Two blocks of about 0.45 kg each set the basic trim of an underwater vehicle. They are placed once, low in the dry hull, and can be shifted along it in steps when the equipment changes.

They go between two square bars of 10 that run along the hull. The bars' inner faces are 40.6 apart, and their tops lie 63 below the hull's axis. Each bar has a row of 4.5 holes through it sideways, 50 apart, at mid-height. The blocks hang from one bar, with their centres 100 apart.

The hull's bore is 169. Leads pass overhead, so stay lower than 60 below the axis. Each block must hold when the vehicle is dropped on deck at some ten times gravity. The air is dry, but may be damp when the hull is open. That makes 24 a year.

Steel is dense enough here, so there is no need for lead. A block of 90 × 40 × 16 in S235 weighs 57.6 cm³ × 7.85 = 452 g.

The 40 width is a stock size of bright flat bar and drops between the rails with 0.6 to spare. Hot-rolled bar won't do, as it may be 0.75 wider. With its top level with theirs, the lower corners come 81.6 from the hull's axis and clear the bore by 2.9. A length of 90 leaves 10 mm between neighbouring blocks.

Two M4 threads in one long side, 50 apart, match the row of holes, so a block moves in steps of 50. They sit 3 above the block's middle, level with the middle of the bar. At ten times gravity the two screws share 44 N. That weight acts 20 from the bar's face, and the screws sit 5 above the bar's lower edge, so they are also pulled with 44 × 20 / 5 = 176 N between them. Two M4 screws hold that easily.

Making it takes two saw cuts and two tapped holes. Tumbling breaks the edges, and 8 µm of zinc is enough for damp air.

CAD program (CadQuery, mm):

```python
"""Ballast weight. The origin is the block's middle, 71 below the hull's axis; x runs along the hull and z points up."""

import cadquery as cq

PITCH = {3: 0.5, 4: 0.7, 5: 0.8, 6: 1, 10: 1.5}
SHORT_THREAD = 8.5
RAIL = 10
BALLAST_L = 90
BALLAST_W = 40
BALLAST_H = 16
BALLAST_PITCH = 50


def tapped(places, size, depth):
    """Blind threads, drilled two pitches deeper."""
    return places.cboreHole(size - PITCH[size], size, depth, depth + 2 * PITCH[size])


def both(size):
    return -size / 2, size / 2


def ballast_screws(body):
    side = cq.Workplane("XZ", origin=(0, -BALLAST_W / 2, (BALLAST_H - RAIL) / 2))
    return body.copyWorkplane(side).pushPoints([(x, 0) for x in both(BALLAST_PITCH)])


weight = cq.Workplane("XY").box(BALLAST_L, BALLAST_W, BALLAST_H)
weight = tapped(ballast_screws(weight), 4, SHORT_THREAD)

result = weight
```
